Please design the plate that stops a 25 mm hinge pin from turning or sliding out of its lug on a forestry felling head.

A mechanic must be able to draw the pin in the forest with one spanner. The pin has a 27 mm collar under a 44 mm head, and the head's underside stands 6 mm above the lug. The lug has an M8 thread 38 mm from the pin's axis.

The worst pin carries 51 kN in a steel bush. With friction of 0.2 that tries to turn it with about 130 Nm. Each head has six of these plates, so we need 900 a year. Deburring by hand is too slow at that number; the tumbler takes pieces up to 300 mm.

The plate fills the 6 mm between lug and head, so 6 mm S355 is the natural choice. It can be welded to the pin, so that both come out together, and is laser-cut complete, with no machining. At 77 mm long it goes through the tumbler.

130 Nm at 38 mm puts 3.4 kN on the bolt. On 8 × 6 mm of plate that is 71 MPa.

The outline is a teardrop. The round end has a 27 mm radius and stands 5 mm out all round the pin's head, which gives the weld a ledge. Straight sides run to a 12 mm nose round the bolt, leaving 7.5 mm of metal beside its 9 mm hole.

The large hole is 27.4 mm, so the plate drops over the collar without fitting.

The model, in CadQuery:

```python
"""Keeper 25."""

import math
import cadquery as cq


def polar(radius, angle, about=(0, 0)):
    return about[0] + radius * math.cos(math.radians(angle)), about[1] + radius * math.sin(math.radians(angle))


WELD_GAP = 0.4  # on the diameter, round a boss in its plate; most welds are MAG fillets
d = 25
t, radius, reach, screw = 6, 27, 38, 8

end_radius = screw + 4
side = math.degrees(math.acos((radius - end_radius) / reach))  # where the straight sides touch both rounds

result = (
    cq.Workplane("XY")
    .moveTo(*polar(radius, side))
    .threePointArc((-radius, 0), polar(radius, -side))
    .lineTo(*polar(end_radius, -side, (reach, 0)))
    .threePointArc((reach + end_radius, 0), polar(end_radius, side, (reach, 0)))
    .close()
    .extrude(t)
    .faces(">Z").workplane(origin=(0, 0, t))
    .hole(d + 2 + WELD_GAP)
    .faces(">Z").workplane(origin=(reach, 0, t))
    .hole(screw + 1)
)
```
